Each of a robot's four wheels has its own driven axle, 20 a year in all. Distances run outward from the side frame's inner face.

- Bearing 12 x 28 x 8 from -5.5 to 2.5; it locates the axle.
- Belt pulley, bore 12, from 5 to 23, with a 4 x 4 x 16 key; a loose 2.5 mm spacer fills the gap to the bearing.
- Bearing 15 x 32 x 9 from 29 to 38; the axle may slide in it.
- Lip seal for a 15 mm shaft, from 39.7 to 46.7.
- Wheel hub: 15 mm round bore from 48 to 70, 12 mm hexagon from 70 to 100. A 5 mm cross pin at 104.3 keeps it on.

The wheel's centre is at 76 and its radius is 152. Loads together: 147 N up and 147 N sideways at the ground, 11 N m of torque and 407 N of belt pull at 14. The seal runs in gritty water. Wheels come off by hand.

Grit under a seal lip wears a groove in soft steel, and plain carbon steel would rust. So I take 420 stainless, which can be hardened: the seal's track is induction-hardened to 50 HRC, then ground along with both bearing seats.

The axle is turned at 12 mm inside and 15 mm outside, with the step at 23. Pulley, spacer and bearing stack against that step, and a circlip at -5.5 closes the stack.

The weakest place is the outer end of the key seat. The bearing at the inner end carries 817 N of the wheel's load, which with the belt gives 20 N m there. On a keyed 12 mm section of 132 mm³ that is 151 MPa, or about 163 with the torque. The bar yields at 600.

The hexagon is milled to 11.92 mm, so the hub slides on with 0.08 of play, and its last 3.5 mm taper to 10 mm to find the hub. The shoulder at 70 stops the hub. The pin's hole is 5.2 mm and goes right through.

The part in CadQuery (millimetres):

```python
"""Axle."""

import math
import cadquery as cq

BELT_Z = 14
PULLEY_W = 18
INNER_BEARING, INNER_BEARING_Z = (12, 28, 8), -5.5  # 6001
OUTER_BEARING = (15, 32, 9)
AXLE_START, AXLE_STEP, HEX_Z, AXLE_END, HEX_AF = -8.5, BELT_Z + PULLEY_W / 2, 70, 110, 12
CENTRE_DEEP = 2.5
AXLE_TIP_D, AXLE_TIP_L = 10, 3.5  # leads the hexagon into the hub
KEY_W = 4
KEY_L = 16
KEY_DEEP = 2.5
PIN_Z = 104.3
PIN_HOLE = 5.2
HUB_PLAY = 0.08


def turned(profile):
    """A piece of revolution, from the (diameter, z) corners of its half section."""
    points = [(d / 2, z) for d, z in profile]
    return cq.Workplane("XZ").polyline(points).close().revolve(360, (0, 0), (0, 1))


JOURNAL_D, AXLE_D = INNER_BEARING[0], OUTER_BEARING[0]
CLIP_GROOVE = {8: (7.6, 0.9), 12: (11.5, 1.1), 28: (29.4, 1.3), 32: (33.7, 1.3)}  # DIN 471 and DIN 472: diameter and width
AXLE_OUTSIDE = [(JOURNAL_D - 1, AXLE_START), (JOURNAL_D, AXLE_START + 0.5), (JOURNAL_D, AXLE_STEP), (AXLE_D, AXLE_STEP), (AXLE_D, HEX_Z - 0.6), (AXLE_D - 0.8, HEX_Z), (AXLE_D - 0.8, AXLE_END - AXLE_TIP_L), (AXLE_TIP_D, AXLE_END)]


def clip_groove(d, z):
    """The ring of a circlip's groove that begins at z."""
    floor, width = CLIP_GROOVE[d]
    mouth = 2 * d - floor
    return turned([(mouth, z), (floor, z), (floor, z + width), (mouth, z + width)])


# 60 degree centre hole
centre_hole = turned([
    (0, AXLE_START),
    (2 * CENTRE_DEEP * math.tan(math.radians(30)), AXLE_START),
    (0, AXLE_START + CENTRE_DEEP),
])

around_hex = (
    cq.Workplane("XY", origin=(0, 0, HEX_Z))
    .transformed(rotate=(0, 0, 30))
    .circle(AXLE_D)
    .polygon(6, (HEX_AF - HUB_PLAY) / math.cos(math.radians(30)))
    .extrude(AXLE_END - HEX_Z)
)

keyway = (
    cq.Workplane("YZ", origin=(JOURNAL_D / 2 - KEY_DEEP, 0, BELT_Z))
    .slot2D(KEY_L, KEY_W, 90)
    .extrude(KEY_DEEP)
)

pin_hole = cq.Workplane("YZ", origin=(0, 0, PIN_Z)).circle(PIN_HOLE / 2).extrude(AXLE_D, both=True)

axle = (
    turned([(0, AXLE_START), *AXLE_OUTSIDE, (0, AXLE_END)])
    .cut(clip_groove(JOURNAL_D, INNER_BEARING_Z - CLIP_GROOVE[JOURNAL_D][1]))
    .cut(centre_hole)
    .cut(around_hex)
    .cut(keyway)
    .cut(pin_hole)
)

result = axle
```
